This panel covers the left flank of a small street vehicle, round its rear wheel and over a battery.

Datum: x forward from the rear wheel's axis, y left from the middle, z up from the road.
- It is fixed to steel faces at y = 446 by M5 screws at (x, z) = (-280, 440), (350, 393) and (611, 393).
- The tyre is 380 mm across and reaches from y = 335 to 449. The axle has no springs.
- The cab's skin begins at x = 708, flush at y = 450.
- The deck's underside is at z = 518. The tail panel ends at y = 348.
- Legs of a removable box pass along the flank at y = 470, and one stands behind x = -535.
- It must follow the frame through 40 K of warming in the sun.
- Rain, grit and light knocks. 100 a year, with little money for tools.

At 100 a year a panel 1.2 m long has to come from a cheap tool, so it is thermoformed from ABS with a 4 mm wall, drilled and painted. Forming asks for draft and round edges: the returns lean by 3 degrees, and the edge of the face has a 14 mm radius.

The face lies at y = 450, flush with the cab and 20 mm inside the passing legs. The returns run inward to y = 350. They stiffen the panel and stop 2 mm short of the tail panel. The upper one ends 3 mm under the deck in front and 9 mm under it toward the rear: room to float, but no seal against spray and grit. The front end is trimmed open at x = 706.5, for a 1.5 mm seam.

The wheel arch rises to z = 432 at the face; the draft brings its inner edge down to about 47 mm above the tyre. At axle height it leaves about 25 mm behind the tyre, enough for an axle without springs.

ABS grows more than steel: about 68 millionths per kelvin x 890 mm between screws x 40 K = 2.4 mm. The holes are therefore 14 mm, so that 8 mm sleeves leave 3 mm of float all round.

CAD program (CadQuery, mm):

```python
"""Fairing left."""

import math
import cadquery as cq

SKIN = 4  # wall of the formed panels
DRAFT = 3  # of their returns
SEAM = 1.5
BODY_Y = 450  # half the width of cab and fairings
SKIN_HOLE = 14
SKIRT_Z = 140
FAIRING_Z = 510
RETURN = 100  # depth of the fairings and wheel arches
CAB_REAR_X = 708
FAIRING = [(790, FAIRING_Z), (-490, FAIRING_Z - 6, 60), (-512, 225, 60), (-365, SKIRT_Z + 4, 80), (-222, SKIRT_Z + 4, 25), (-208, 432, 205),
           (222, 432, 205), (240, SKIRT_Z + 4, 25), (790, SKIRT_Z + 4)]
FAIRING_EDGE_R = 14
BAR_Z = 393
LIFT_BEAM_X = -280
FAIRING_SCREWS = [(LIFT_BEAM_X, 440), (611, BAR_Z), (350, BAR_Z)]


def outline(corners, grow, y):
    """A side-view wire at y through counterclockwise (x, z) or (x, z, corner radius), grown all round by `grow`."""
    spots = [cq.Vector(c[0], c[1], 0) for c in corners]
    stops = []
    for k, corner in enumerate(corners):
        into = (spots[k] - spots[k - 1]).normalized()
        out = (spots[(k + 1) % len(spots)] - spots[k]).normalized()
        turn = math.atan2(into.cross(out).z, into.dot(out))
        outward = (into + out).normalized().cross(cq.Vector(0, 0, 1))
        tip = spots[k] + outward * (grow / math.cos(turn / 2))
        if len(corner) > 2:
            r = corner[2] + math.copysign(grow, grow * turn)
            reach = r * abs(math.tan(turn / 2))
            sag = math.copysign(r, turn) * (1 / math.cos(turn / 2) - 1)
            stops.append([tip - into * reach, tip - outward * sag, tip + out * reach])
        else:
            stops.append([tip])

    wire = cq.Workplane("XZ", origin=(0, y, 0)).moveTo(stops[0][-1].x, stops[0][-1].y)
    for stop in stops[1:]:
        wire = wire.lineTo(stop[0].x, stop[0].y)
        if len(stop) > 1:
            wire = wire.threePointArc((stop[1].x, stop[1].y), (stop[2].x, stop[2].y))
    return wire.close().val()


def pan(corners, grow, y_face, y_back, edge_r):
    """A drafted block on the left side with the edge of its face rounded."""
    more = abs(y_back - y_face) * math.tan(math.radians(DRAFT))
    block = cq.Solid.makeLoft([outline(corners, grow, y_face + grow), outline(corners, grow + more, y_back + grow)], True)
    return cq.Workplane(obj=block).faces(">Y").edges().fillet(edge_r + grow)


def fairing_body(grow):
    return pan(FAIRING, grow, BODY_Y, BODY_Y - RETURN - 20, FAIRING_EDGE_R)


trim = cq.Workplane(origin=(CAB_REAR_X - SEAM - 1400, BODY_Y - RETURN, 0)).box(1400, 200, 700, centered=False)
screw_holes = (
    cq.Workplane("XZ", origin=(0, BODY_Y + 10, 0))
    .pushPoints(FAIRING_SCREWS)
    .circle(SKIN_HOLE / 2)
    .extrude(20)
)

result = fairing_body(0).intersect(trim).cut(fairing_body(-SKIN)).cut(screw_holes)
```
